- Closes the rear end of a vibrating feeder trough for rubble.
- Datum: the underside of the trough's floor, at the plane where the side walls end.
- The floor is 16 thick and runs on 92 behind that plane.
- The side walls are 350 high. With their outward flanges they reach 612 to each side of the middle.
- Four upright ribs, 80 deep, stand behind this part at 150 and 450 to each side, between 16 and 334 up.
- Motion: 9 mm stroke at 1,000 a minute, or 5 g, for whole shifts.
- Load: rubble of 1,600 kg/m³ up to the rim of the hopper above, 760 over the datum, and knocks from an excavator's bucket.
- Outdoors. 40 a year.

Constant shaking makes fatigue at the welds the main risk, so the wall and its top flange are one piece: 12 mm S355, cut and bent once. That saves a weld along the whole upper edge, where the bucket knocks.

The wall stands on the floor, whose end serves as the lower flange. The bent flange reaches back 80 mm and lies on top of the four ribs. The inside radius is 24, twice the thickness.

Taking the rubble as a fluid at 6 g, the pressure at the bottom is 1,600 × 59 × 0.74 = 70 kPa. Between ribs 300 apart that gives 0.070 × 300² / (2 × 12²) = 22 MPa. The rest of the thickness is there for the bucket.

The part is 1,224 wide, so it also closes the ends of the channels between the side flanges, up to 310, where the bend begins. Above that it curves away from the ends of the side walls. The bend alone leaves a gap there, 9 wide at 334 and 36 at the top, through which small stones can escape. So a 12 mm corner piece, 36 long and 36 high and cut to the curve, is welded onto the bend in line with each side wall, flush with the top of the flange, and is then welded to the end of that wall. The channels keep a slit above 310, at most 9 wide, but it lies outside the trough, where the corner pieces let no stones through.

The part in build123d (millimetres):

```python
"""Feeder back. It stands on the floor, which runs on as its lower flange."""

import math
from build123d import *

def grid(us, vs):
    return [(u, v) for u in us for v in vs]


BEND_RADIUS = 2  # inside, in thicknesses
FEEDER_HALF = 520
FEEDER_WALL = 350
FEEDER_T = 12
FEEDER_FLANGE = 80
FEEDER_OUT = FEEDER_HALF + FEEDER_T
FLOOR_T = 16
FEEDER_BACK_TOP = FEEDER_WALL - FLOOR_T + FEEDER_T
CORNER_PIECE = (BEND_RADIUS + 1) * FEEDER_T  # length and height: the outside radius of the bend


def outline(corners, mode=Mode.ADD):
    """A polygon; a corner (u, v, radius) is rounded."""
    edges, stops = [], []
    for before, corner, after in zip(corners[-1:] + corners[:-1], corners, corners[1:] + corners[:1]):
        here = Vector(*corner[:2])
        if len(corner) > 2 and corner[2]:
            back, on = (Vector(*before[:2]) - here).normalized(), (Vector(*after[:2]) - here).normalized()
            half = math.acos(back.dot(on)) / 2
            reach = corner[2] / math.tan(half)
            stops.append((here + back * reach, here + (back + on).normalized() * corner[2] * (1 / math.sin(half) - 1), here + on * reach))
        else:
            stops.append((here,))
    for stop, following in zip(stops, stops[1:] + stops[:1]):
        if len(stop) == 3:
            edges.append(Edge.make_three_point_arc(*stop))
        if (following[0] - stop[-1]).length > 1e-6:
            edges.append(Edge.make_line(stop[-1], following[0]))
    face = Face(Wire(edges))
    add(face if face.normal_at().Z > 0 else -face, mode=mode)


def strip(line, thickness):
    """The section of a bent sheet. One face follows the line, the metal lies to its left (right, if negative); a corner's third number is that face's radius."""
    points = [Vector(*p[:2]) for p in line]
    ways = [(b - a).normalized() for a, b in zip(points, points[1:])]
    face, back, t = [], [], abs(thickness)
    for corner, point, come, go in zip(line, points, ways[:1] + ways, ways + ways[-1:]):
        across = point + Vector(-come.Y - go.Y, come.X + go.X) * (thickness / (1 + come.dot(go)))
        turn = come.cross(go).Z * thickness
        radius = 0 if abs(turn) < 1e-9 else corner[2] if len(corner) > 2 else t * (BEND_RADIUS + (turn > 0))
        face.append((point.X, point.Y, radius))
        back.append((across.X, across.Y, radius and radius + (-t if turn > 0 else t)))
    outline(face + back[::-1])


with BuildPart() as part:
    with BuildSketch(Plane.XZ):
        strip([(FEEDER_T, FLOOR_T), *grid((FEEDER_T, FEEDER_T + FEEDER_FLANGE), [FEEDER_WALL - FLOOR_T])], FEEDER_T)
    extrude(amount=FEEDER_OUT + FEEDER_FLANGE, both=True)
    for side in (-1, 1):  # corner pieces close the gap between bend and side walls; the slanted edge lies within the sheet
        with BuildSketch(Plane.XZ.offset(side * FEEDER_HALF)):
            outline([(0, FEEDER_BACK_TOP - CORNER_PIECE), (0, FEEDER_BACK_TOP), (CORNER_PIECE, FEEDER_BACK_TOP)])
        extrude(amount=side * FEEDER_T)

result = part.part
```
